At a walking robot's knee this wheel turns freely on the axle and passes the ankle's drive, up to 52 N·m, from two ropes in the thigh to a pair in the shin; one piece must suit left and right legs, 200 a year in all. Along the axle, from the leg's middle plane, it has the space from 2.5 to 20 mm, with a 6002 bearing (32 × 9) at the inner end and a 6902 (28 × 7) at the outer, and between their inner rings a loose sleeve 17.8 across, which the wheel must keep in line for the axle; the shin's ropes run at 5.9 on a 45 mm pitch circle, the thigh's at 11.3 and 16.7 on 68 mm, all 4 mm thick with eyes 13.6 across on 6 mm pins. From mid-travel, where the knee is bent 49°, it swings 94° each way against the thigh but only 40° against the shin, and 50° of rope must always stay wrapped.

A swing of 188° against the thigh is too much for two ropes to share one groove, so each upper rope has its own, and its own pin. Each pin crosses the neighbour's groove as well. I therefore sink the pins to a radius of 28.1 mm, below the groove floors at 32, and cut pockets for the eyes. Where a rope dips from the groove floor to its pin, it bends about 38° over the pocket's edge. A sharp edge could cut the rope there under load, so I round it to a radius of 4 mm, which is gentler than the pin's own 3 mm.

The shin's ropes move only 40° each way, so both meet in one eye, outside their pitch circle. Its pin hole is repeated in mirror image for the other leg.

The grooves are 4.2 mm wide between flanges of 76 mm. The lower rope pulls hardest, 52 / 0.0225 = 2,310 N against 1,530 N above, and the larger bearing lies beneath it. A shoulder of 1.5 mm parts the two bearing seats.

I turn grooves and seats from 7075 bar, so that they run true to each other. Pin holes and pockets follow on the mill, then anodising.

CAD program (build123d, mm):

```python
"""Knee idler. Turns freely on the knee axle and hands the ankle's drive from thigh to shin."""

from collections import namedtuple
from build123d import *

KNEE_RANGE = (-5, 103)
ANKLE_RANGE = (-40, 40)
RING_PRESS = 0.02
LEAD_IN = 0.3
BEARING_6002 = (15, 32, 9)
BEARING_6902 = (15, 28, 7)
Rope = namedtuple("Rope", "d groove guard pin off eye")     # guard: flanges over pitch circle; off: the pin's distance from that circle
ANKLE_ROPE = Rope(4, 4.2, 8, 6, 5.9, 13.6)
EYE_POCKET = 50                            # the arc of an eye's pocket
POCKET_EDGE = 4                            # radius of the edge that a rope bends over on its way to a sunk pin
LAST_WRAP = 50                             # degrees of rope left on a pulley at the end of its travel
IDLER_PITCH = 68
ANKLE_PITCH = 45
THIGH_ROPES = (11.3, 16.7)
SHIN_ROPE = 5.9
IDLER_X = (2.5, 20)
IDLER_BEARINGS = (BEARING_6002, BEARING_6902)
IDLER_SLEEVE = 17.8
SLEEVE_FLOAT = 0.5
CUT = Mode.SUBTRACT
Y = Vector(0, 1, 0)
Z = Vector(0, 0, 1)


def facing(point, way, across=None):
    """A place at the point whose z looks along way."""
    return Plane(point, x_dir=across, z_dir=way).location


def outline(corners):
    """A polygon sketch; a corner (u, v, r) is rounded by r."""
    if sum(a[0] * b[1] - b[0] * a[1] for a, b in zip(corners, [*corners[1:], corners[0]])) < 0:
        corners = corners[::-1]
    with BuildSketch(mode=Mode.PRIVATE) as sketch:
        Polygon(*(c[:2] for c in corners), align=None)
        for u, v, radius in (c for c in corners if len(c) > 2):
            fillet(sketch.vertices().sort_by_distance((u, v, 0))[0], radius)
    return sketch.sketch


def half_section(corners):
    """The sketch of a turned piece from (diameter, z); a corner (d, z, c) is chamfered by c."""
    points, plain = [], [Vector(c[0] / 2, c[1]) for c in corners]
    for k, corner in enumerate(corners):
        near = (plain[k - 1], plain[(k + 1) % len(plain)])
        points += [plain[k] + (n - plain[k]).normalized() * corner[2] for n in near] if len(corner) > 2 else [plain[k]]
    return Plane.XZ * outline([(p.X, p.Y) for p in points])


def rod(place, diameter, depth, above=0):
    """A cylinder that runs from a place down its z."""
    return Solid.make_cylinder(diameter / 2, depth + above, Plane(place * Pos(0, 0, -depth)))


def bore(places, diameter, depth, above=0):
    """Flat-bottomed holes in the piece that is being built."""
    add([rod(p, diameter, depth, above) for p in places], mode=CUT)


def grooves(rope, pitch, rim, *heights):
    """The corners of a groove at each height, in a pulley's section, rising in z."""
    edges = [(z - rope.groove / 2, z + rope.groove / 2) for z in heights]
    return [corner for low, high in edges for corner in ((rim, low), (pitch - rope.d, low), (pitch - rope.d, high), (rim, high))]


def anchor(rope, pitch, z, angle, way=1):
    """Where a rope's eye hangs on a dowel that crosses both flanges: over the rope (1), or in a pocket under it (-1)."""
    return Rot(0, 0, angle) * facing((pitch / 2 + way * rope.off, 0, z), Z, -way * Y)


KNEE_MIDDLE = sum(KNEE_RANGE) / 2
SHIN_ANCHOR, FOOT_ANCHOR = (anchor(ANKLE_ROPE, ANKLE_PITCH, SHIN_ROPE, angle) for angle in (90 + KNEE_MIDDLE, -90))
IDLER_SWING = KNEE_RANGE[1] - KNEE_MIDDLE + ANKLE_RANGE[1]
IDLER_ENDS = (-LAST_WRAP - IDLER_SWING, 180 + LAST_WRAP + IDLER_SWING)


def sunk_anchors(pitch, ends, side=1):
    """The pins of the back and the front rope; these change places in the right leg, which so takes the same pulleys."""
    return [anchor(ANKLE_ROPE, pitch, x, angle, -1) for x, angle in zip(THIGH_ROPES[::side], ends)]


def pocket_centres(anchors):
    """Centres of the arcs of the eyes' pockets, on their lower flanks."""
    return [p * Pos(0, ANKLE_ROPE.eye / 2 + 0.2 - EYE_POCKET / 2, -ANKLE_ROPE.groove / 2) for p in anchors]


def anchor_holes(rope, anchors, pockets=False):
    bore(anchors, rope.pin - RING_PRESS, 30, 30)
    if pockets:
        bore(pocket_centres(anchors), EYE_POCKET, 0, rope.groove)


def two_seats(bearings, low, high, sleeve=0):
    """The corners of a bore with a bearing at each end and a shoulder between, falling in z; a web centres the sleeve, if there is one."""
    lower, upper = (bearing[1] - RING_PRESS for bearing in bearings)
    floor, top, web, relief = low + bearings[0][2], high - bearings[1][2], sleeve + SLEEVE_FLOAT, 0.3
    middle = [(upper - 3, top - relief), (web, top - relief), (web, floor + relief), (lower - 3, floor + relief)] if sleeve else []
    return [(upper, high, LEAD_IN), (upper, top), (upper - 3, top), *middle, (lower - 3, floor), (lower, floor), (lower, low, LEAD_IN)]


(inner, outer), rope, rim = IDLER_X, ANKLE_ROPE, IDLER_PITCH + ANKLE_ROPE.guard
with BuildPart() as idler:
    revolve(half_section([(rim, inner, LEAD_IN), *grooves(rope, ANKLE_PITCH, rim, SHIN_ROPE), *grooves(rope, IDLER_PITCH, rim, *THIGH_ROPES),
                          (rim, outer, LEAD_IN), *two_seats(IDLER_BEARINGS, inner, outer, IDLER_SLEEVE)]), Axis.Z)
    anchor_holes(rope, [SHIN_ANCHOR, Rot(0, 0, -2 * KNEE_MIDDLE) * SHIN_ANCHOR])      # one for either leg
    anchor_holes(rope, sunk_anchors(IDLER_PITCH, IDLER_ENDS), pockets=True)
    fillet(idler.edges().filter_by(Axis.Z).sort_by(Axis.Y)[:2], POCKET_EDGE)      # the lowest two, where the ropes dip into their pockets

result = idler.part
```
